Four supercapacitor modules stand side by side in a vehicle and work in parallel. One conductor joins their positive terminals, and an identical one the negative.

- Terminals: flat round faces, 24 mm diameter, all level, each with an M8 thread. They stand in a row, 210 mm apart.
- The supply cable's lug shares the first terminal's screw.
- Current: up to 200 A in all, charging or discharging, shared evenly by the modules.
- It is covered by an insulating cap, so it should add little heat.
- The vehicle shakes while driving.
- 48 a year.

The first module feeds the cable directly, so the first span carries only three quarters of the current, 150 A. Copper strip of 25 x 4 mm has 100 mm² and runs at 1.5 A/mm². Beside a 9 mm hole 64 mm² remain, which is 2.3 A/mm². Even with 200 A over the full 630 mm, the loss is about 4 W, which is little under a cap.

The 25 mm width just covers the 24 mm terminal faces, so each joint uses its full contact area. Four 9 mm holes at 210 mm pitch give the M8 screws half a millimetre each side for scatter between modules.

The bar runs 20 mm past the end holes, 670 mm in all, and its corners are rounded to 4 mm. It stays flat because the terminals are level, so one laser cut from sheet makes it. The two bars are the same piece.

CAD program (CadQuery, mm):

```python
"""Bus bar. Its cable's lug lies under the first screw."""

import cadquery as cq

CAPACITOR_US = (-180, 30, 240, 450)
BUS_BAR = (25, 4)
CLEAR = {3: 3.4, 4: 4.5, 5: 5.5, 6: 6.6, 8: 9, 10: 11, 12: 13.5, 20: 22}  # ISO 273 medium

BUS_ENDS = (CAPACITOR_US[0] - 20, CAPACITOR_US[-1] + 20)

first, last = BUS_ENDS
result = (
    cq.Workplane("XY")
    .center((first + last) / 2, 0)
    .rect(last - first, BUS_BAR[0])
    .extrude(BUS_BAR[1])
    .edges("|Z")
    .fillet(4)
    .cut(
        cq.Workplane("XY")
        .pushPoints([(u, 0) for u in CAPACITOR_US])
        .circle(CLEAR[8] / 2)
        .extrude(BUS_BAR[1])
    )
)
```
